We need a front for the stand of a floor-mounted robot, to carry safety notices. The stand is a welded and painted mild steel frame.

Datum: the stand's upright axis, with x to the front and the foot plate's upper face at z = 0. The top plate's underside is at z = 500 mm. Between them stands a column of 406 mm diameter. Two ribs, 25 mm thick, run from the column out to radius 367 mm, at 38° to either side of x. The top plate ends at x = 325. The foot plate has a notch in its front edge, 80 mm wide, that cuts in to x = 310, and the front must stay behind it.

Give us a flat field of at least 280 x 450 mm. It will be kicked and bumped by pallet trucks, and it gets overspray. 1,000 a year.

The front has to be flat, fill the 500 mm between the two plates and stand up to knocks. I fold it from 4 mm S235 sheet, laser-cut, so that it can be welded to foot and top plate and painted with the stand.

It is a shallow channel, 330 mm wide, with both sides turned back 50 mm. The sides stiffen the long edges and hide the gap behind the face. Inside bend radii equal the sheet's 4 mm, which leaves 330 − 2 × 8 = 314 mm of flat width.

With the face at x = 306 it stays 4 mm behind the notch. The rear edges then lie at x = 256 and y = ±165, about 15 mm clear of the ribs. There are no holes, so nothing needs a jig except the weld.

The model, in CadQuery:

```python
"""Riser panel.

Drawn in its own frame: the origin is the middle of the face's lower edge, y is up and z points back to the column.
In the stand the origin lies at x = 306, y = 0, z = 0, and the panel's x runs along the stand's -y.
"""

import cadquery as cq

COLUMN_H = 500
SIGN_W = 330
SIGN_DEPTH = 50
SIGN_T = 4


def make_riser_panel():
    outer = SIGN_W / 2
    inner = outer - SIGN_T
    return (
        cq.Workplane("XZ")
        .polyline([
            (-outer, SIGN_DEPTH), (-outer, 0), (outer, 0), (outer, SIGN_DEPTH),
            (inner, SIGN_DEPTH), (inner, SIGN_T), (-inner, SIGN_T), (-inner, SIGN_DEPTH),
        ])
        .close()
        .extrude(-COLUMN_H)
        .edges("|Y").edges(">>Z[1]").fillet(SIGN_T)
        .edges("|Y").edges("<Z").fillet(2 * SIGN_T)
    )


result = make_riser_panel()
```
